A gear motor with 4 Nm at 90 rpm sets the electrode gap of a plasma etcher, and its pinion must drive a 60-tooth, module 1 gear of 303 stainless steel, 20° pressure angle, at 50 mm centres. Heights count from the chamber's top face: the gear's teeth lie from 9 to 17 mm, a chain crosses above from 20.4 mm, and the motor's 8 mm shaft comes down from above and ends at 1 mm, with a flat 3.5 mm from its axis. The drive stands in room air beside the vacuum chamber, a key can reach the shaft only from the side, and the yearly need is 60.

The centres fix the ratio: 2 x 50 - 60 = 40 teeth of module 1, so the motor's torque is raised 1.5 times. The teeth are hobbed on a turned blank.

Brass is chosen for its partner. Stainless on stainless tends to gall when grease runs short, while brass runs well on it. The load allows it: 4 Nm / 20 mm = 200 N at the teeth, and 200 / (8 x 1 x 0.39) = 64 MPa at their roots. Each tooth is thinned by 0.08 mm for backlash.

The toothed part is 9 mm wide against the gear's 8 mm, so it covers the gear fully. Its top stays 2.4 mm under the chain. Above the teeth the chain would bar the key's way to a set screw, so the hub hangs below: 23 mm in diameter and 8 mm long, ending level with the shaft. Its 7.5 mm wall holds an M5 set screw that bears on the shaft's flat. An 8 mm long screw then ends flush with the hub.

The model, in CadQuery:

```python
"""Gap pinion. z = 0 is the underside of its teeth, 9 mm above the chamber's top face."""

from math import acos, cos, pi, radians, sin, tan
import cadquery as cq

GAP_TEETH = (60, 40)


def gear_outline(module, teeth, phase=0, backlash=0.08):
    """Involute teeth, 20 degrees, thinned by backlash modules; phase 0 has a tooth on +x, 0.5 a gap."""
    pitch = module * teeth / 2
    base, root, tip = pitch * cos(radians(20)), pitch - 1.25 * module, pitch + module
    foot = max(base, root)

    def involute(r):
        return tan(acos(base / r)) - acos(base / r)

    def half(r):
        return (pi / 2 - backlash) / teeth + involute(pitch) - involute(max(r, base))

    def spot(r, k, side):
        angle = 2 * pi * (k + phase) / teeth + side * half(r)
        return r * cos(angle), r * sin(angle)

    outline = cq.Workplane("XY").moveTo(*spot(root, 0, -1))
    for k in range(teeth):
        if k > 0:
            outline = outline.lineTo(*spot(root, k, -1))
        if foot > root:
            outline = outline.lineTo(*spot(foot, k, -1))
        outline = (
            outline.threePointArc(spot(pitch, k, -1), spot(tip, k, -1))
            .lineTo(*spot(tip, k, 1))
            .threePointArc(spot(pitch, k, 1), spot(foot, k, 1))
        )
        if foot > root:
            outline = outline.lineTo(*spot(root, k, 1))
    return outline.close()


hub = cq.Workplane("XY").circle(23 / 2).extrude(-8)
cross_hole = cq.Workplane("YZ").center(0, -4).circle(5 / 2).extrude(12)

result = (
    gear_outline(1, GAP_TEETH[1], 0.5)
    .extrude(9)
    .union(hub)
    .faces(">Z")
    .workplane(origin=(0, 0, 0))
    .hole(8)
    .cut(cross_hole)
)
```
